Behind a servo motor sits an optical encoder that must stay clean and dry; design its lid. The datum is the motor's rear face, on the axis, with x toward the lead.

The face carries a lip, 49.4 to 53 mm across and 2.5 mm high. The encoder fills a 48.6 mm circle up to 12.7 mm high, and its plug and a loop of cores reach 19 mm. Four M3 screw heads, 5.5 mm across and 3 mm high, stand at (26.5, 16.2) mm and quarter turns. M2.5 threads for the lid are at (16.2, 26.5) mm and quarter turns. A 1 mm flat gasket on the face must be squeezed to 0.8 mm, no further.

A 6.3 mm lead leaves toward x through a rubber pad, 13.5 × 22 mm, under a clamp with two 2.2 mm tapping screws 16.8 mm apart. The pad has a foot, 13 mm wide and 3 mm high, that rests on the gasket and closes an opening in the lid's rim. Keep the corners at (±24.75, ±24.75) mm open for 7 mm screw heads and a key. It gets hot and splashed. 3,000 a year.

The shape has many small features and the place is hot, so I mould it in flame-retardant PBT with 30% glass. Walls are about 2 mm in the top and at the middle of each side, with 1° of draft. As the room is round and the outline square, they grow to 4.6 mm beside the screws, and the hump's cheeks, which hold the clamp's screws, are 5.4 mm thick. These spots cool last and can sink or hide voids, so the gate belongs at the hump, and a first moulding must be cut open there and its rim checked for flatness. The outline is a 60 mm square with notched corners for the key; it stands 20 mm high with a low crown.

The lead leaves through a hump whose seat leans 25° and faces partly toward the rim. The mould's core half can therefore form it, and the opening runs out to the rim, where the pad's foot closes it, so no slide is needed. The two 1.8 mm pilots stand square to that seat and are drilled afterwards.

Notches, 3.2 mm deep, clear the M3 heads and open to the outside, away from the sealed room. Their sides lean 3° where core and cavity shut on each other. The pads above them are cored out to avoid thick spots.

Beside each lid screw, two ribs land on the motor's lip and stop the gasket at 0.8 mm.

The model, in CadQuery:

```python
"""Encoder cover. z = 0 is its rim, which lies 0.8 mm off the motor's rear face on the squeezed gasket; z points away from the motor."""

from math import atan2, cos, degrees, radians, sin, tan
import cadquery as cq

EDGE, LEAD_IN = 0.3, 0.5  # small allowances in the hump and its room
DRAFT = 1
MOULD_FILLET = 0.5  # inside the cover
SHUT_OFF = 3  # the lean of a notch's sides where core and cavity shut on each other
CLEAR = {2: 2.3, 2.5: 2.9, 3: 3.4, 4: 4.5, 5: 5.5}


def pinwheel(a, b):
    return [(a, b), (-b, a), (-a, -b), (b, -a)]


SQUARE = 60
NOTCH_AT = 20.6
NOTCH_R = 4.5
NOTCH_EDGE_R = 2
PORT_A = 26.5
PORT_B = 16.2
PORTS, COVER_SCREWS = pinwheel(PORT_A, PORT_B), pinwheel(PORT_B, PORT_A)
HEAD_NOTCH_D = 6.2
HEAD_NOTCH_DEPTH = 3.2
LIP_H = 2.5
GASKET_SEAT = 0.8
COVER_H, COVER_EDGE_R, CROWN_D, CROWN_TOP_D, CROWN_H = 20, 0.6, 55, 38, 2.2
COVER_WALL, COVER_PAD_R, COVER_CORE_D = 2, 4.4, 3.6
STOP_RIB_R, STOP_RIB_W, STOP_RIB_SPREAD = 25, 1.6, 6  # beside each screw, they land on the motor's lip
HUMP_W, HUMP_FOOT, HUMP_SLOPE, HUMP_SEAT_L, HUMP_REAR, HUMP_RISE, RAMP_FROM, RAMP_TO = 22, 32.5, 25, 15.5, 36, 3, 9, 18
HUMP_ROOM_W = 11.6
HUMP_MOUTH_H = 10.5
CLAMP_SCREW_AT = 8.4
CLAMP_PILOT_D = 1.8
CLAMP_PILOT_DEPTH = 5.8
HUMP_RIDGE = (HUMP_FOOT + HUMP_SEAT_L * sin(radians(HUMP_SLOPE)), HUMP_SEAT_L * cos(radians(HUMP_SLOPE)))
HUMP_SEAT = cq.Plane(
    origin=((HUMP_FOOT + HUMP_RIDGE[0]) / 2, 0, HUMP_RIDGE[1] / 2),
    xDir=(-sin(radians(HUMP_SLOPE)), 0, -cos(radians(HUMP_SLOPE))),
    normal=(cos(radians(HUMP_SLOPE)), 0, -sin(radians(HUMP_SLOPE))),
)


def frame_outline():
    """The motor's section: a square with a rounded notch for the key at each corner."""
    return (
        cq.Sketch()
        .rect(SQUARE, 2 * NOTCH_AT)
        .rect(2 * NOTCH_AT, SQUARE)
        .clean()
        .reset()
        .vertices("not (>X or <X or >Y or <Y)")
        .fillet(NOTCH_R)
        .reset()
        .vertices(">X or <X or >Y or <Y")
        .fillet(NOTCH_EDGE_R)
        .reset()
    )


def head_notch(width):
    """Room for the screw head at the first port, open to the nearest flat."""
    r = width / 2
    return (
        cq.Workplane("XY", origin=(PORT_A, PORT_B, 0))
        .moveTo(0, r)
        .threePointArc((-r, 0), (0, -r))
        .lineTo(2 * width, -r)
        .lineTo(2 * width, r)
        .close()
        .extrude(HEAD_NOTCH_DEPTH, taper=SHUT_OFF)
    )


def cones(places, r1, r2, height):
    """Upright cones that stand on z = 0."""
    cone = cq.Solid.makeCone(r1, r2, height)
    return cq.Workplane("XY").pushPoints(places).eachpoint(lambda loc: cone.moved(loc))


def drafted_prism(corners, width):
    """An outline in x and z, as wide as given at z = 0 and narrower above."""
    draft = cq.Workplane("XY").rect(2 * SQUARE, width).extrude(2 * COVER_H, taper=DRAFT)
    return cq.Workplane("XZ").polyline(corners).close().extrude(width, both=True).intersect(draft)


def cover_core():
    """The room in the cover, with the holes and notches that open to its rim."""
    ceiling, roof = COVER_H - COVER_WALL, COVER_H + HUMP_RISE - COVER_WALL
    outline = (
        cq.Sketch()
        .circle(SQUARE / 2 - COVER_WALL)
        .push(PORTS)
        .circle(COVER_PAD_R, mode="s")
        .reset()
        .clean()
    )
    room = (
        cq.Workplane("XY")
        .placeSketch(outline)
        .extrude(ceiling, taper=DRAFT)
        .faces(">Z")
        .edges()
        .fillet(MOULD_FILLET)
        .union(cq.Workplane(obj=cq.Solid.makeCone(CROWN_D / 2 - COVER_WALL, CROWN_TOP_D / 2, CROWN_H, cq.Vector(0, 0, ceiling))))
    )

    hump_l = SQUARE / 2 - RAMP_TO - LEAD_IN
    hump_room = (
        cq.Workplane("XY", origin=(RAMP_TO - COVER_WALL + hump_l / 2, 0, 0))
        .placeSketch(cq.Sketch().rect(hump_l, HUMP_W - 2 * COVER_WALL).vertices().fillet(3).reset())
        .extrude(roof, taper=DRAFT)
        .faces(">Z")
        .edges()
        .fillet(MOULD_FILLET)
    )
    room = room.union(hump_room).union(
        drafted_prism([(RAMP_TO, 0), (HUMP_RIDGE[0], 0), (HUMP_RIDGE[0], HUMP_MOUTH_H), (HUMP_REAR, HUMP_MOUTH_H), (HUMP_REAR - EDGE, ceiling), (HUMP_REAR - 1.5, roof), (RAMP_TO, roof)], HUMP_ROOM_W)
    )

    spread = 2 * COVER_H * tan(radians(DRAFT / 2))
    rib = (
        cq.Workplane("XY", origin=(STOP_RIB_R + COVER_WALL, 0, LIP_H - GASKET_SEAT))
        .rect(2 * COVER_WALL, STOP_RIB_W)
        .workplane(offset=COVER_H)
        .rect(2 * COVER_WALL + spread, STOP_RIB_W + spread)
        .loft()
    )
    for x, y in COVER_SCREWS:
        for side in (-1, 1):
            room = room.cut(rib.rotate((0, 0, 0), (0, 0, 1), degrees(atan2(y, x)) + side * STOP_RIB_SPREAD))

    notch = head_notch(HEAD_NOTCH_D)
    for angle in (0, 90, 180, 270):
        room = room.union(notch.rotate((0, 0, 0), (0, 0, 1), angle))
    return room.union(
        cones(PORTS, COVER_CORE_D / 2, COVER_CORE_D / 2 - 0.2, ceiling - 1)
    ).union(
        cones(COVER_SCREWS, CLEAR[2.5] / 2 + 0.15, CLEAR[2.5] / 2 - 0.05, COVER_H)
    )


def cover_blank():
    """The encoder cover as it leaves the mould."""
    peak = COVER_H + HUMP_RISE
    return (
        cq.Workplane("XY")
        .placeSketch(frame_outline())
        .extrude(COVER_H, taper=DRAFT)
        .faces(">Z")
        .edges()
        .fillet(COVER_EDGE_R)
        .union(cq.Workplane(obj=cq.Solid.makeCone(CROWN_D / 2, CROWN_TOP_D / 2, CROWN_H, cq.Vector(0, 0, COVER_H))))
        .union(drafted_prism([(RAMP_FROM, 0), (HUMP_FOOT, 0), HUMP_RIDGE, (HUMP_REAR, peak), (RAMP_TO, peak), (RAMP_FROM, COVER_H + CROWN_H - 0.1)], HUMP_W + LEAD_IN))
        .cut(cover_core())
    )


clamp_pilots = (
    cq.Workplane(HUMP_SEAT)
    .pushPoints([(0, -CLAMP_SCREW_AT), (0, CLAMP_SCREW_AT)])
    .circle(CLAMP_PILOT_D / 2)
    .extrude(-CLAMP_PILOT_DEPTH)
)

result = cover_blank().cut(clamp_pilots)
```
